This cover encloses a laboratory shaker's drive and mains parts and carries its controls. In mm: x right from the middle, y back from the front screw pads, z up from the bench.

- Base: 291 wide, y −98.5 to 232.5. Its front bows out to −98.5 under the displays (radius 230.5 about x −70) and under each knob (radius 15); elsewhere it lies at −87.5. Corners are rounded, to 9.5 in front and 3.5 behind. M3 pads at x ±139, y 0 and 220, z 34.
- Four 10 mm posts circle at 2 mm radius about x ±95, y 22 and 192. Parts inside reach z 67; the moving table starts at z 80.
- Control panel: slopes 22° through y −92, z 47.5. Its circuit board lies 9 behind. Positions (x, up-slope): displays 43×15 at (−102,26.5), (−48,26.5); 6 mm knob shafts (40,10), (100,10); board screws (−133,13), (20,13), (70,13), (120,13), (−133,44), (−20,44), (70,44). The board's lead is tied to a mount screwed under the top at x 50, y −17. All these screws are 2.9×8 tapping.
- Left: switch 21×15 at y 22, z 43, in an upright plate, y 7.5 to 55.5, z 29 to 56; both stay on the base.
- Rear: mains inlet panel, x −128 to −32, to z 68.
- Added to the cover: a window 109×26×1, glued in over both displays at (−75,26.5), and a soft cap in each screw well. Each post carries a 32 mm disc at z 81 to 83, which sheds what runs down it outside the post's hole.
- Keep out drips and 12 mm fingers.
- Wiped with alcohol.
- 3,000 yearly.

A shell with this many openings, made 3,000 times a year, suits injection moulding. The ABS is flame-retardant because mains parts lie inside. Walls are 2.8 mm with 1.5° of draft.

The mould opens vertically, so the openings in the 22° panel flare by 25° to release. Only the hood over the switch needs a slide. The seven board pilots stand square to the slope and are drilled afterwards.

A post sweeps a 14 mm circle. Its 17 mm hole leaves 1.5 mm at the closest point, and the widest gap is 8.5 + 2 − 5 = 5.5 mm, too small for a finger. A collar 4 mm high keeps liquid on the top from running in, and rims 2.5 mm high do the same at the knob shafts. A porch with a gutter leads spills past the mains inlet.

The switch's notch is open at the bottom, so the cover lifts off over it. Four deep wells bring the screws down to the pads, through 3 mm floors.

Resistance to repeated alcohol wiping is to be tested.

The model, in CadQuery:

```python
"""Housing. y = 0 lies 70 mm behind the front screw pads; x = 0 is the middle and z = 0 the bench."""

import cadquery as cq
from math import cos, radians, sin, sqrt, tan

WIDTH, FRONT, REAR, RIM_Z, TOP_Z = 300, -162, 167, 21, 72
WALL, DRAFT, EDGE_R, FRONT_R, REAR_R = 2.8, 1.5, 2, 14, 8
BULGE, BOW_X, BOW_R, LOBE_R, LOBE_BLEND = 11, -70, 235, 19.5, 4
SLOPE, PANEL_Z, CREASE_R = 22, 47.5, 40
PANEL = cq.Plane(origin=(0, FRONT, PANEL_Z), xDir=(1, 0, 0), normal=(0, -sin(radians(SLOPE)), cos(radians(SLOPE))))
KNOBS = [(40, 10), (100, 10)]  # across the panel, up its slope
WINDOW_AT, WINDOW, WINDOW_T, WINDOW_R = (-75, 26.5), (109, 26), 1, 1
DISPLAYS, DISPLAY_VIEW = [(WINDOW_AT[0] + x, WINDOW_AT[1]) for x in (-27, 27)], (43, 15)
ARROW, ARROW_H = [(2, 21.5), (8.5, 24.5), (2, 27.5)], 0.3
WELLS = [(x, y) for y in (-70, 150) for x in (-139, 139)]
WELL_D, WELL_WALL, WELL_FLOOR = 7.8, 1.6, 3  # screw wells under the caps
COLLAR_D, COLLAR_H = 17, 4  # drip collars round the posts
KNOB_RIM_D, KNOB_RIM_H = 18, 2.5  # drip rims under the knobs
SWITCH_Y, SWITCH_Z, SWITCH_NOTCH = -48, 43, (24, 18)  # the housing drops over the mains switch
GUARD_T, GUARD_Z = 1.7, 54  # a rib between the front wells stiffens the top and keeps the panel board's lead from the moving plate on which the posts stand
PORCH_OUT, PORCH_WALL, PORCH_LIP, PORCH_SLANT = 8, 2.2, 2.5, 3.5  # hood and gutter over the mains inlet
HOOD_FACE = cq.Plane(
    origin=(-WIDTH / 2 + (SWITCH_Z - RIM_Z) * tan(radians(DRAFT)), SWITCH_Y, SWITCH_Z),
    xDir=(0, -1, 0),
    normal=(-cos(radians(DRAFT)), 0, sin(radians(DRAFT))),
)
HOOD, HOOD_WALL, HOOD_OUT, HOOD_SLANT = (36, 23), 1.8, 5.5, 14
TABLE_Y = 35
CHASSIS_GAP = 1.7
PAD_Z = 34
THROW = 2
POST_X = 95
POST_Y = 85
POSTS = [(x, TABLE_Y + y) for y in (-POST_Y, POST_Y) for x in (-POST_X, POST_X)]
PANEL_BOARD_DROP = 9
PILOT_D, PILOT_L, PILOT_BOSS_D, PILOT_BOSS_H = 2.3, 7, 5.6, PANEL_BOARD_DROP - WALL
PANEL_TIE = (50, -87, TOP_Z - WALL - PILOT_BOSS_H)
ON_PANEL_BOARD = PANEL.location * cq.Location((0, 0, -PANEL_BOARD_DROP))
PANEL_SCREWS = [(-133, 13), (20, 13), (70, 13), (120, 13), (-133, 44), (-20, 44), (70, 44)]
BACK_AT = (-80, REAR - WALL - CHASSIS_GAP, 29)
BACK_W = 96
BACK_H = 39
NOTCH_Z = BACK_AT[2] + BACK_H - 2


def lean(height, angle):
    return height * tan(radians(angle))


def rounded(width, height, radius):
    return cq.Sketch().rect(width, height).vertices().fillet(radius).reset()


def plan(inset=0):
    """The housing's outline at its rim: a bow under the displays and a lobe under each knob."""
    bow_side = FRONT - BULGE + BOW_R - sqrt(BOW_R**2 - (WIDTH / 2 + BOW_X) ** 2)
    bow_end = BOW_X + sqrt(BOW_R**2 - (BOW_R - BULGE) ** 2)
    lobe = sqrt(LOBE_R**2 - (LOBE_R - BULGE) ** 2)
    path = (
        cq.Workplane("XY", origin=(0, 0, RIM_Z))
        .moveTo(-WIDTH / 2, REAR)
        .lineTo(-WIDTH / 2, bow_side)
        .threePointArc((BOW_X, FRONT - BULGE), (bow_end, FRONT))
    )
    for x, _ in KNOBS:
        path = path.lineTo(x - lobe, FRONT).threePointArc((x, FRONT - BULGE), (x + lobe, FRONT))
    path = path.lineTo(WIDTH / 2, FRONT).lineTo(WIDTH / 2, REAR).close()

    outline = cq.Face.makeFromWires(path.val())
    outline = outline.fillet2D(LOBE_BLEND, [v for v in outline.Vertices() if abs(v.X) < WIDTH / 2 - 1 and abs(v.Y - FRONT) < 0.01])
    outline = outline.fillet2D(FRONT_R, [v for v in outline.Vertices() if abs(v.X) > WIDTH / 2 - 1 and v.Y < 0])
    outline = outline.fillet2D(REAR_R, [v for v in outline.Vertices() if v.Y > REAR - 0.01])
    wire = outline.outerWire()
    return wire.offset2D(-inset)[0] if inset else wire


def housing_form(inset):
    """The drafted body under its sloping panel and flat top."""
    face = PANEL.toWorldCoords((0, 0, -inset))
    top_z = TOP_Z - inset
    crease = face.y + (top_z - face.z) / tan(radians(SLOPE))
    blend = (CREASE_R - inset) * tan(radians(SLOPE / 2))
    side = (
        cq.Workplane("YZ")
        .moveTo(face.y - 20, 0)
        .lineTo(face.y - 20, face.z - lean(20, SLOPE))
        .lineTo(crease - blend * cos(radians(SLOPE)), top_z - blend * sin(radians(SLOPE)))
        .tangentArcPoint((crease + blend, top_z), relative=False)
        .lineTo(REAR + 1, top_z)
        .lineTo(REAR + 1, 0)
        .close()
        .extrude(WIDTH, both=True)
    )
    form = (
        cq.Workplane("XY", origin=(0, 0, RIM_Z))
        .add(plan(inset))
        .toPending()
        .extrude(TOP_Z, taper=DRAFT)
        .intersect(side)
    )
    top = [f for f in form.faces().vals() if f.normalAt().z > 0.5]
    edges = [e for f in top for e in f.Edges()]
    border = [e for e in edges if sum(e.isSame(other) for other in edges) == 1]
    return form.newObject(border).fillet(1 if inset else EDGE_R)


def porch():
    """Its gutter leads spills past the inlet, down the outside of its cheeks"""
    wall, out, roof = REAR - 2, REAR + PORCH_OUT, NOTCH_Z + PORCH_WALL
    top = roof + PORCH_LIP
    cheeks = (
        cq.Workplane("XZ", origin=(BACK_AT[0], 0, (RIM_Z + TOP_Z) / 2))
        .placeSketch(cq.Sketch().trapezoid(BACK_W - 2 + 2 * PORCH_WALL, TOP_Z - RIM_Z, 87))
        .extrude(-2 * REAR)
    )
    return (
        cq.Workplane("YZ")
        .polyline([(wall, RIM_Z), (out + lean(top - RIM_Z, PORCH_SLANT), RIM_Z), (out, top), (out - 1.6, top), (out - 1.8, roof), (wall, roof)])
        .close()
        .extrude(WIDTH, both=True)
        .intersect(cheeks)
    )


def switch_hood():
    """Keeps drips off the mains switch"""
    inside = (
        cq.Workplane(HOOD_FACE)
        .placeSketch(rounded(*[size - 2 * HOOD_WALL - 0.6 for size in HOOD], 1))
        .extrude(2 * HOOD_OUT, taper=-2.2)
    )
    slant = HOOD_FACE.location * cq.Location((0, 0, HOOD_OUT)) * cq.Location((0, 0, 0), (1, 0, 0), HOOD_SLANT)
    keep = cq.Workplane(cq.Plane(slant)).rect(2 * HOOD[0], 2 * HOOD[1]).extrude(-4 * HOOD_OUT)
    return (
        cq.Workplane(HOOD_FACE)
        .placeSketch(rounded(*HOOD, 3))
        .extrude(2 * HOOD_OUT, taper=2.5)
        .cut(inside)
        .intersect(keep)
    )


def housing_outside():
    panel = cq.Workplane(PANEL)
    rims = panel.pushPoints(KNOBS).circle(KNOB_RIM_D / 2).extrude(KNOB_RIM_H, taper=SLOPE + 3)
    window = (
        cq.Workplane(PANEL)
        .workplane(offset=-WINDOW_T)
        .pushPoints([WINDOW_AT])
        .placeSketch(rounded(WINDOW[0] + 0.4, WINDOW[1] + 0.4, WINDOW_R))
        .extrude(2 * WINDOW_T, taper=-SLOPE - 3)
    )
    views = (
        cq.Workplane(PANEL)
        .workplane(offset=-WALL)
        .pushPoints(DISPLAYS)
        .placeSketch(rounded(*DISPLAY_VIEW, 0.3))
        .extrude(WALL + KNOB_RIM_H, taper=-SLOPE - 3)
    )
    shafts = (
        cq.Workplane(PANEL)
        .workplane(offset=-WALL)
        .pushPoints(KNOBS)
        .circle(4)
        .extrude(WALL + KNOB_RIM_H, taper=-SLOPE - 3)
    )
    outside = housing_form(0).union(rims).cut(window).cut(views).cut(shafts)

    for arrow in (ARROW, [(-x, y) for x, y in ARROW[::-1]]):
        outside = outside.union(
            cq.Workplane(PANEL)
            .pushPoints(KNOBS)
            .placeSketch(cq.Sketch().polygon([*arrow, arrow[0]]))
            .extrude(ARROW_H, taper=SLOPE + 8)
        )

    for x, y in POSTS:
        collar = cq.Solid.makeCone(COLLAR_D / 2 + 2.2, COLLAR_D / 2 + 2, COLLAR_H, (x, y + THROW, TOP_Z))
        bore = cq.Solid.makeCone(COLLAR_D / 2, COLLAR_D / 2 + 0.2, COLLAR_H + WALL, (x, y + THROW, TOP_Z - WALL))
        outside = outside.union(collar).cut(bore)

    depth = TOP_Z - PAD_Z - WELL_FLOOR
    for x, y in WELLS:
        well = cq.Solid.makeCone(WELL_D / 2 - lean(depth, 0.52), WELL_D / 2, depth, (x, y, TOP_Z - depth))
        screw = cq.Solid.makeCylinder(1.9, TOP_Z - PAD_Z, (x, y, PAD_Z))
        outside = outside.cut(well).cut(screw)

    return outside.union(switch_hood()).union(porch())


def panel_boss():
    """Its up-slope side follows the mould's pull"""
    tail = lean(PILOT_L, SLOPE + 1)
    return (
        cq.Workplane("XY", origin=(0, 0.1 / 2, 0))
        .slot2D(0.1 + PILOT_BOSS_D, PILOT_BOSS_D, 90)
        .workplane(offset=PILOT_L, origin=(0, tail / 2, 0))
        .slot2D(tail + PILOT_BOSS_D + 0.2, PILOT_BOSS_D + 0.2, 90)
        .loft(ruled=True)
    )


def housing_room():
    """The hollow, less the bosses that stand in it"""
    posts = (
        cq.Workplane("XY", origin=(0, 0, TOP_Z))
        .pushPoints(WELLS)
        .circle(WELL_D / 2 + WELL_WALL)
        .extrude(PAD_Z - TOP_Z, taper=0.55)
    )
    webs = (
        cq.Workplane("XY", origin=(0, 0, TOP_Z))
        .pushPoints([(x + (5.5 if x > 0 else -5.5), y) for x, y in WELLS])
        .rect(8, 2.2)
        .extrude(PAD_Z - TOP_Z, taper=0.55)
    )
    guard = (
        cq.Workplane("XY", origin=(0, WELLS[1][1], TOP_Z - WALL))
        .rect(2 * WELLS[1][0], GUARD_T)
        .extrude(GUARD_Z - TOP_Z + WALL, taper=0.55)
    )
    room = housing_form(WALL).cut(posts).cut(webs).cut(guard)

    boss = panel_boss().val()
    for x, y in PANEL_SCREWS:
        room = room.cut(cq.Workplane(obj=boss.moved(ON_PANEL_BOARD * cq.Location((x, y, 0)))))

    tie = cq.Solid.makeCone(PILOT_BOSS_D / 2, PILOT_BOSS_D / 2 + 0.1, PILOT_L, PANEL_TIE)
    pilot = cq.Solid.makeCone(PILOT_D / 2 + 0.04, PILOT_D / 2 - 0.04, PILOT_L, PANEL_TIE)
    return room.cut(tie).union(pilot)


def rear_notch():
    """Over the rear panel"""
    return (
        cq.Workplane("XZ", origin=(BACK_AT[0], REAR, (RIM_Z + NOTCH_Z) / 2))
        .placeSketch(cq.Sketch().trapezoid(BACK_W - 2, NOTCH_Z - RIM_Z, 87).vertices(">Y").fillet(2).reset())
        .extrude(1.5 * PORCH_OUT, both=True)
    )


def housing_moulding():
    switch_notch = (
        cq.Workplane("YZ", origin=(-WIDTH / 2, SWITCH_Y, (SWITCH_Z + SWITCH_NOTCH[1]) / 2))
        .placeSketch(rounded(SWITCH_NOTCH[0], SWITCH_Z, 1))
        .extrude(2 * HOOD_OUT, both=True)
    )
    return housing_outside().cut(housing_room()).cut(switch_notch).cut(rear_notch())


# pilots drilled square to the board
pilots = cq.Workplane(cq.Plane(ON_PANEL_BOARD)).pushPoints(PANEL_SCREWS).circle(PILOT_D / 2).extrude(PILOT_L)

result = housing_moulding().cut(pilots)
```
